- Holds an upright bearing housing, 145 outside, to a flat saddle plate. The housing carries a load arm 1735 long.
- Datum: housing axis; x away from the saddle, mm.
- The saddle's face is at x -80, 216 wide and 184 high.
- Two of these parts are used, one above the other, 88 apart.
- The arm's moment of 6.3 kN m can point any way. It reaches each part as 72 kN in its own plane.
- A brake's bracket, 15 thick, is welded on the upper one's top face at x -38 to -53, from y -68 out to -104.
- A sheet cover leaves 112 to either side.
- 80 a year, painted with the elbow.

The force lies in the part's own plane, so a flat plate on edge to the saddle is the stiffest simple answer. Two thin plates far apart beat one thick block, since the housing tips rather than shifts.

The plate reaches from the saddle to the housing's axis, 80 mm, and wraps half of the housing. That gives a seam of about 228 mm on each face, and the housing can be set in from the open side.

It is 208 wide, which leaves a limb of 31.3 on each side of the 145.4 bore. If the two limbs carry all 72 kN, 10 mm of thickness gives 115 MPa, fine for S355. The width also gives the brake's bracket its full 36 mm of footing, and stays 8 inside the cover.

The bore has 0.4 of play for welding, and the outer corners are rounded to 5. Laser-cut, with no machining: the bearing seats are bored after welding.

CAD program (CadQuery, mm):

```python
"""Elbow collar."""

import cadquery as cq

ELBOW_X = 210
WELD_PLAY = 0.4  # in a hole that takes a welded boss
FRONT_X = 90
FRONT_T = 20
SADDLE_T = 20
SADDLE_X = FRONT_X + FRONT_T
COLLAR_T = 10
ELBOW_D = 145

back = SADDLE_X + SADDLE_T - ELBOW_X
plate = (
    cq.Workplane("XY")
    .polyline([(back, -104), (0, -104), (0, 104), (back, 104)])
    .close()
    .extrude(COLLAR_T)
    .edges("|Z and >X")
    .fillet(5)
    .faces(">Z")
    .workplane(origin=(0, 0, 0))
    .hole(ELBOW_D + WELD_PLAY)
)

result = plate
```
